We need the outer arm of a palletizing robot, 300 a year, which swings on an elbow axis and carries the wrist 1,300 mm ahead of it; every kilogram burdens the shoulder's drive. At the elbow, 80 mm shafts enter from both sides between fork faces 90 mm either side of the middle plane, at the wrist 65 mm shafts do so between faces at 65 mm, and 570 mm behind the elbow, 30 mm above the line to the wrist, a link's eye, 126 mm in diameter and 90 mm wide, is centred 85 mm to the left on a pin with 60 mm ends. The wrist weighs down with 3.5 kN at rest, which puts up to 27 kN into the link at its flattest angle, the rod that keeps the wrist level runs 164 to 192 mm to the left and presses it back along the arm with up to 5 kN, and a 20 mm cable harness must travel protected from the elbow's left side to near the wrist. Four M8 screws on an 88 mm circle hold the pin's flange on the left, and two M6 screws 33 mm apart hold the harness's clamp on top near the wrist. Users need four M10 threads, 165 x 140 mm apart, on the right above the elbow, three M6 threads for a cable clamp on top behind it, and an ear for a transport strap.

Low weight and a protected cable both point to a hollow beam, so this is a cored sand casting in A356, aged to T6, with 12 mm walls.

The beam runs above the elbow's bore. Its hollow therefore stays open past the shafts, and the harness enters through a 70 mm hole in the left wall. Behind the elbow the beam moves over to the left and ends in a fork with a 100 mm gap, 5 mm clear of the eye on each side, and cheeks 45 mm thick.

Depth falls toward the wrist with the bending moment. The first window's centre lies 157 mm above the line to the wrist, so the rod's thrust bends the beam too: 3.5 kN × 0.825 m + 5 kN × 0.157 m = 3.7 kN m meets about 224,000 mm³, measured square to the sloping beam, or 17 MPa. The rod's line also passes 160 mm to the left of that window's centre: 5 kN × 0.16 m = 0.8 kN m sideways meets about 300,000 mm³ and adds 3 MPa. That makes 20 MPa at rest in the lower left corner, which leaves room for braking.

Three oval windows of 92 x 56 mm through top and bottom hold the core and let the sand out. The mould parts along the length with 1.5° draft. Elbow and wrist bosses are 170 and 120 mm wide, so each clears its fork by 5 mm a side.

CAD program (build123d, mm):

```python
"""Forearm."""

import functools
import math
from typing import NamedTuple
from build123d import *

FOREARM = 1300
CRANK = 570
TAIL_ANGLE = 177  # of the tail pin, from the forearm's line
STOCK, DRAFT, LEAD_IN = 3, 1.5, 1
SHIM = 0.5  # peeled to set a pair of bearings
PITCH = {3: 0.5, 4: 0.7, 5: 0.8, 6: 1, 8: 1.25, 10: 1.5, 12: 1.75, 16: 2, 20: 2.5}
TAP_DRILL = {3: 2.5, 4: 3.3, 5: 4.2, 6: 5, 8: 6.8, 10: 8.5, 12: 10.2, 16: 14, 20: 17.5}
CLEAR = {3: 3.4, 4: 4.5, 5: 5.5, 6: 6.6, 8: 9, 10: 11, 12: 13.5, 16: 17.5, 20: 22}
SUNK_HEAD = 2.24  # ISO 10642, times the thread's diameter


def polar(radius, angle):
    return radius * math.cos(math.radians(angle)), radius * math.sin(math.radians(angle))


def circle_of(count, d, start=0):
    """Evenly spaced spots on a bolt circle."""
    return [polar(d / 2, start + 360 * k / count) for k in range(count)]


def corners_of(width, height, x=0, y=0):
    return [(x + a * width / 2, y + b * height / 2) for a, b in ((1, 1), (-1, 1), (-1, -1), (1, -1))]


def on_y(y, way, at=(0, 0)):
    """The face at y that looks along way x Y, with its origin at (x, z)."""
    return Plane((at[0], y, at[1]), x_dir=(1, 0, 0), z_dir=(0, way, 0))


def on_z(z, way=1, at=(0, 0)):
    return Plane((*at, z), x_dir=(1, 0, 0), z_dir=(0, 0, way))


def on_x(x, way, at=(0, 0)):
    return Plane((x, *at), x_dir=(0, way, 0), z_dir=(way, 0, 0))


CENTRE = [(0, 0)]


def rod(at, d, low, high, spot=(0, 0)):
    """A cylinder along the normal of the plane at."""
    return Solid.make_cylinder(d / 2, high - low, Plane(at.from_local_coords((*spot, low)), at.x_dir, at.z_dir))


def block(x0, x1, y0, y1, z0, z1):
    return Solid.make_box(x1 - x0, y1 - y0, z1 - z0, Plane((x0, y0, z0)))


def turned(profile, at=Plane.XY):
    """The solid of a half section, given as (diameter, height) corners."""
    half = Face(Wire.make_polygon([(d / 2, 0, z) for d, z in profile]))
    return Solid.revolve(half, 360, Axis.Z).transform_shape(at.reverse_transform)


def belt(wheels, at=Plane.XZ):
    """The face inside a belt laid anticlockwise round wheels (u, v, radius); a negative radius is a hollow corner."""
    runs = []
    for (u0, v0, r0), (u1, v1, r1) in zip(wheels, wheels[1:] + wheels[:1]):
        out = math.atan2(v1 - v0, u1 - u0) - math.acos((r0 - r1) / math.hypot(u1 - u0, v1 - v0))
        runs.append([at.from_local_coords((u + r * math.cos(out), v + r * math.sin(out))) for u, v, r in ((u0, v0, r0), (u1, v1, r1))])
    edges = []
    for (start, end), (following, _) in zip(runs, runs[1:] + runs[:1]):
        edges.append(Edge.make_line(start, end))
        if (following - end).length > 1e-6:
            edges.append(Edge.make_tangent_arc(end, end - start, following))
    return Face(Wire(edges))


def oval(length, width, at, spot=(0, 0)):
    u, v, reach = *spot, (length - width) / 2
    return belt([(u - reach, v, width / 2), (u + reach, v, width / 2)], at)


def pane(width, height, radius, u=0, v=0):
    """The wheels of a rectangle with round corners."""
    return [(*spot, radius) for spot in corners_of(width - 2 * radius, height - 2 * radius, u, v)]


def prism(face, way):
    return Solid.extrude(face, Vector(way))


def drawn(wheels, at, height, edge, draft=DRAFT):
    """An outline drawn from the plane at by height (up or down), with draft and a rounded far edge."""
    shrink = abs(height) * math.tan(math.radians(draft))
    far = at.offset(height)
    solid = Solid.make_loft([belt(wheels, at).outer_wire(), belt([(u, v, r - shrink) for u, v, r in wheels], far).outer_wire()], ruled=True)
    rim = [e for e in solid.edges() if abs(far.to_local_coords(e.position_at(0.5)).Z) < 1e-4]
    return solid.fillet(edge, rim) if edge else solid


def slab(wheels, y0, y1, parting=None, edge=8):
    """A cast plate of that side view, from y0 to y1, drafted both ways from its parting."""
    parting = (y0 + y1) / 2 if parting is None else parting
    at = on_y(parting, -1)
    return drawn(wheels, at, parting - y0, edge).fuse(drawn(wheels, at, parting - y1, edge))


def drum(at, d, low, high, parting=None, edge=6):
    """A round cast boss along the normal of at, drafted both ways from its parting."""
    parting = (low + high) / 2 if parting is None else parting
    radius = lambda z: d / 2 - abs(z - parting) * math.tan(math.radians(DRAFT))
    half = Face(Wire.make_polygon([(0, 0, low), *((radius(z), 0, z) for z in sorted({low, parting, high})), (0, 0, high)]))
    rim = [v for v in half.vertices() if v.X > 1 and abs(v.Z - parting) > 1e-6]
    return Solid.revolve(half.fillet_2d(edge, rim) if edge else half, 360, Axis.Z).transform_shape(at.reverse_transform)


def barrel(at, d, y0, y1, parting=None, edge=6):
    return drum(on_y(0, 1, at), d, y0, y1, parting, edge)


def row_at(rows, x, blend=0):
    """The sizes at x on straight runs between the rows, whose kinks are eased over the length blend."""
    if blend:
        samples = [row_at(rows, x + blend * (k / 10 - 0.5)) for k in range(11)]
        return [sum(column) / 11 for column in zip(*samples)]
    a, b = next(((a, b) for a, b in zip(rows, rows[1:]) if x <= b[0]), rows[-2:])
    return [p + (q - p) * (x - a[0]) / (b[0] - a[0]) for p, q in zip(a, b)]


def beam(rows, parting, corner, wall=0, span=None, blend=90, step=40):
    """A flowing box beam along X through rows (x, z0, z1, y0, y1), drafted from y = parting. With wall: the room inside."""
    first, last = span or (rows[0][0], rows[-1][0])
    count, lean, sections = round((last - first) / step), math.tan(math.radians(DRAFT)), []
    for k in range(count + 1):
        x = first + (last - first) * k / count
        here, before, after = (row_at(rows, x + d, blend) for d in (0, -5, 5))
        z0, z1, y0, y1 = (here[i] + (1 if i % 2 else -1) * wall * math.hypot(1, (after[i] - before[i]) / 10) for i in range(1, 5))
        right, left = corner + lean * (parting - y0), corner + lean * (y1 - parting)
        wheels = [(y0 + corner, z0 + right, corner), (parting, z0, 0), (y1 - corner, z0 + left, corner),
                  (y1 - corner, z1 - left, corner), (parting, z1, 0), (y0 + corner, z1 - right, corner)]
        sections.append(belt(wheels, on_x(x, 1)).outer_wire())
    return Solid.make_loft(sections)


class Pad(NamedTuple):
    """A round face, milled flat. spigot: the diameter that stays standing in it. hole: the opening in its middle."""
    name: str
    at: Plane
    d: float
    hole: float = 0
    spigot: float = 0
    spots: list = CENTRE
    height: float = STOCK + 1
    behind: bool = False  # reached through its hole, from the far side

    def tools(self):
        return [rod(self.at, self.d, 0, self.height, s).cut(rod(self.at, self.spigot, -1, 99, s)) if self.spigot else rod(self.at, self.d, 0, self.height, s) for s in self.spots]


class Seat(NamedTuple):
    """A bore with a lead-in. fit: H7. rough: the hole that is there before, cored to leave stock unless given."""
    name: str
    at: Plane
    d: float
    depth: float
    rough: float = None
    fit: bool = True
    lead: float = LEAD_IN

    def tools(self):
        mouth = [(self.d, -self.lead), (self.d + 2 * self.lead, 0)] if self.lead else [(self.d, 0)]
        return [turned([(0, -self.depth), (self.d, -self.depth), *mouth, (0, 0)], self.at)]


class Holes(NamedTuple):
    """kind: "clear" for a screw of size d, "tap", "ream" or "drill". head: a counterbore (diameter, depth), or "sunk". run: how deep the tap's drill goes on."""
    name: str
    at: Plane
    spots: list
    d: float
    depth: float
    kind: str = "clear"
    head: tuple = None
    through: bool = False
    run: float = 0

    def tools(self):
        d = CLEAR[self.d] if self.kind == "clear" else self.d
        foot = [(0, -self.depth), (d, -self.depth)]
        if self.kind in ("tap", "ream") and not self.through:
            core, floor = self.pilot()
            foot = [(0, -floor), (core, -floor), (core, -self.depth), (d, -self.depth)]
        if self.head == "sunk":
            mouth = [(d, (d - SUNK_HEAD * self.d) / 2), (SUNK_HEAD * self.d, 0)]
        else:
            mouth = [(d, -self.head[1]), (self.head[0], -self.head[1]), (self.head[0], 0)] if self.head else [(d, 0)]
        tool = turned([*foot, *mouth, (0, 0)])
        return [tool.moved(self.at.location * Pos(*spot)) for spot in self.spots]

    def pilot(self):
        """Diameter and depth of the drilling before a blind hole is tapped or reamed."""
        return (TAP_DRILL[self.d], self.run or self.depth + 2 * PITCH[self.d]) if self.kind == "tap" else (self.d - 0.2, self.depth + 1)

    def seats(self, lift=0):
        """Where the heads of its screws bear."""
        sink = self.head[1] if isinstance(self.head, tuple) else 0
        return [self.at.location * Pos(*spot, lift - sink) for spot in self.spots]

    def threads(self):
        ends = [[list(self.at.from_local_coords((*spot, z))) for z in (0, -self.depth)] for spot in self.spots]
        return [{"male": False, "d": self.d, "pitch": PITCH[self.d], "from": a, "to": b} for a, b in ends]


def fixture_holes(spots, at=on_y(-400, -1), depth=800):
    # Small through holes by which a casting is screwed to the machine's table
    return Holes("fixture holes", at, spots, 8, depth, "drill")


def bore_core(at, d, y0, y1):
    """The round core for a bore of the finished diameter d; it reaches into its prints."""
    return rod(on_y(0, 1, at), d - 2 * STOCK, y0 - 20, y1 + 20)


class Bearing(NamedTuple):
    """ISO 355 tapered roller bearing: the cone's back is at z = 0, the cup's at z = width. The cone is as wide as the whole (B = T)."""
    name: str
    bore: float
    d: float
    width: float
    grams: float

    def race(self):
        return (self.d - 5, 0.25 * self.width), (self.d - 5 - 0.35 * self.width, self.width - 1)


WRIST_BEARING = Bearing("32013X", 65, 100, 23, 630)
ELBOW_BEARING = Bearing("32016X", 80, 125, 29, 1270)
LINK_Y = 85
FORK_GAP = 50
FORK_HALF = 95
FORK_D = 136
LINK_CAP = (112, 8)
LINK_PIN_HOLES = Holes("flange screws", on_z(FORK_HALF + LINK_CAP[1]), circle_of(4, 88, 45), 8, LINK_CAP[1], head="sunk")


def fork(name, at):
    """The two cheeks round an end of the rear link."""
    left, right, cheek = on_y(LINK_Y + FORK_HALF, 1, at), on_y(LINK_Y - FORK_HALF, -1, at), FORK_HALF - FORK_GAP + 1
    return [Pad(name + " left face", left, FORK_D + 4, 54), Seat(name + " left bore", left, 60, cheek), Holes(name + " flange screws", left, LINK_PIN_HOLES.spots, 8, 20, "tap"),
            Pad(name + " right face", right, FORK_D + 4, 54), Seat(name + " right bore", right, 60, cheek)]


class Pivot(NamedTuple):
    bearing: Bearing
    boss: float  # half the forearm's width
    collar: float
    cone: float  # height of the cone's back
    lug: float  # outer face of the lug
    cap: float
    cap_thickness: float
    cap_screw: int
    tie: int

    def puller(self):
        """Four threads in a stub's end, by which it is drawn out with its cone and seal"""
        return Holes("puller", on_z(self.end()), circle_of(4, self.bearing.bore - self.tie - 2, 45), self.tie // 2, self.tie, "tap")

    def end(self):
        return self.cone + self.bearing.width

    def seal(self):
        return self.collar, self.bearing.d, 12

    def seal_at(self):
        return self.boss + 15

    def shim(self):
        return self.bearing.d - 14, self.bearing.d - 1, SHIM

    def cap_holes(self):
        return Holes("cap screws", on_z(self.lug + self.cap_thickness), circle_of(4, (self.cap + self.bearing.d) / 2, 45), self.cap_screw, self.cap_thickness, head="sunk")


ELBOW_PIVOT = Pivot(ELBOW_BEARING, 85, 100, 135, 182, 162, 8, 6, 20)
WRIST_PIVOT = Pivot(WRIST_BEARING, 60, 80, 115, 158, 145, 7, 6, 16)
CLAMP_SCREWS = [(0, -16.5), (0, 16.5)]


def fork_gap(x0, x1):
    return prism(belt(pane(x1 - x0, 2 * FORK_GAP, 14, (x0 + x1) / 2, LINK_Y), on_z(-110)), (0, 0, 330))


FOREARM_PARTING, FOREARM_WALL, TAIL = 18, 12, polar(CRANK, TAIL_ANGLE)
FOREARM_ROWS = [(TAIL[0], -30, 92, -7, 177), (-440, 52, 186, -7, 177), (-260, 58, 274, -46, 135), (-105, 50, 302, -81, 84), (95, 78, 304, -81, 81), (250, 114, 300, -80, 80),
                (500, 62, 240, -74, 74), (1110, -64, 94, -58, 58), (1200, -62, 72, -57, 57), (FOREARM, -54, 54, -57, 57)]
FOREARM_WEB = [(0, 0, 76), (172, 18, -84), (200, 135, 12), (-112, 90, 12), (-150, 10, -58)]
FOREARM_WEB_ROOM = [(68, 48, 8), (100, 120, 8), (-95, 95, 8), (-76, 45, 8)]
FOREARM_WINDOWS, FOREARM_WINDOW, TAIL_WINDOW, WRIST_BOSS = (475, 770, 1065), (92, 56), (-225, 42), 124
SIDE_PAD, SIDE_HOLES = (0, 198), corners_of(165, 140)
HARNESS_IN, HARNESS_IN_D, CLAMP_AT = (0, 205), 70, (1153, 96)
FOREARM_CLAMP = Holes("clamp screws", on_z(CLAMP_AT[1], 1, (CLAMP_AT[0], -8)).rotated((0, 0, -25)), CLAMP_SCREWS, 6, 14, "tap")  # it leads the wrist's loop out to the right
EAR, EAR_SIZE, TAIL_HOLES_AT = (-100, 72), (14, 34, 58), -385
TAIL_TOP = Plane((TAIL_HOLES_AT, FOREARM_PARTING, row_at(FOREARM_ROWS, TAIL_HOLES_AT, 110)[2] + 0.5)).rotated((0, -26, 0))
FOREARM_HOLES = [FOREARM_CLAMP, Holes("user's clamp", TAIL_TOP, [(0, 12), (0, 62), (0, 112)], 6, 18, "tap", through=True),
                 Holes("transport strap", on_x(EAR[0] - EAR_SIZE[0] / 2, -1, (-102, EAR[1])), CENTRE, 10, EAR_SIZE[0])]
FOREARM_FIXTURE = fixture_holes([(-330, 150), (330, 200), (920, 65), (1180, 5)])
FOREARM_CUTS = [
    *(feature for name, at, p, d in (("elbow", (0, 0), ELBOW_PIVOT, 130), ("wrist", (FOREARM, 0), WRIST_PIVOT, WRIST_BOSS + 4)) for way, side in ((-1, " right"), (1, " left")) for feature in
      (Pad(name + side + " face", on_y(way * p.boss, way, at), d, p.bearing.bore - 2 * STOCK), Seat(name + side + " bore", on_y(way * p.boss, way, at), p.bearing.bore, p.boss))),
    *fork("tail", TAIL),
    Holes("equipment holes", on_y(-ELBOW_PIVOT.boss, -1, SIDE_PAD), SIDE_HOLES, 10, 18, "tap", through=True),
]


@functools.cache
def cast_forearm():
    elbow, wrist = ELBOW_PIVOT.boss + STOCK, WRIST_PIVOT.boss + STOCK
    with BuildPart() as casting:
        add(beam(FOREARM_ROWS, FOREARM_PARTING, 16, blend=110))
        add(slab(FOREARM_WEB, -79, 79, FOREARM_PARTING, 5))
        add(barrel((0, 0), 128, -elbow, elbow, FOREARM_PARTING, 0))
        add(barrel((FOREARM, 0), WRIST_BOSS + 2, -wrist, wrist, FOREARM_PARTING, 2))
        add(barrel(TAIL, FORK_D, LINK_Y - FORK_HALF - STOCK, LINK_Y + FORK_HALF + STOCK, FOREARM_PARTING, 3))
        add(drawn(pane(200, 176, 10, *SIDE_PAD), on_y(-74, -1), ELBOW_PIVOT.boss - 74, 2))  # equipment pad
        add(slab(pane(170, 14, 6, 10, 301), -58, 58, FOREARM_PARTING, 2))  # pad for a user's cable clamp
        add(drawn(pane(*EAR_SIZE[:2], 6, *EAR), on_y(-60, -1), EAR_SIZE[2], 4))  # ear for the transport strap
        add(slab(pane(22, 16, 6, 660, 198), -46, 46, FOREARM_PARTING, 2))
        add(slab(pane(68, 32, 8, CLAMP_AT[0], CLAMP_AT[1] - 13), -40, 36, FOREARM_PARTING, 3))
        add(block(CLAMP_AT[0] - 36, CLAMP_AT[0] + 36, -45, 45, CLAMP_AT[1], CLAMP_AT[1] + 10), mode=Mode.SUBTRACT)
    return casting.part


def forearm_cores():
    room = beam(FOREARM_ROWS, FOREARM_PARTING, 8, FOREARM_WALL, (-425, 1255), 110).fuse(slab(FOREARM_WEB_ROOM, -62, 62, edge=5))
    room = room.cut(rod(on_y(0, 1), 144, -100, 100), rod(on_y(0, 1, (FOREARM, 0)), WRIST_BOSS, -100, 100))
    windows = [prism(oval(*FOREARM_WINDOW, Plane((x, 0, sum(row_at(FOREARM_ROWS, x)[1:3]) / 2)).rotated((0, 13, 0)).offset(-120)), Vector(0, 0, 240).rotate(Axis.Y, 13)) for x in FOREARM_WINDOWS]
    windows += [prism(oval(110, 76, on_z(20), TAIL_WINDOW), (0, 0, 300)), rod(on_y(0, 1, HARNESS_IN), HARNESS_IN_D, 0, 110)]
    return [room.fuse(*windows), fork_gap(TAIL[0] - 110, TAIL[0] + 108), bore_core(TAIL, 60, LINK_Y - FORK_HALF, LINK_Y + FORK_HALF),
            bore_core((0, 0), ELBOW_BEARING.bore, -ELBOW_PIVOT.boss, ELBOW_PIVOT.boss), bore_core((FOREARM, 0), WRIST_BEARING.bore, -WRIST_PIVOT.boss, WRIST_PIVOT.boss)]


casting = cast_forearm()
cores = forearm_cores()
features = [FOREARM_FIXTURE, *FOREARM_CUTS, *FOREARM_HOLES]

with BuildPart() as piece:
    add(casting)
    for core in cores:
        add(core, mode=Mode.SUBTRACT)
    for feature in features:
        add(feature.tools(), mode=Mode.SUBTRACT)

result = piece.part
```
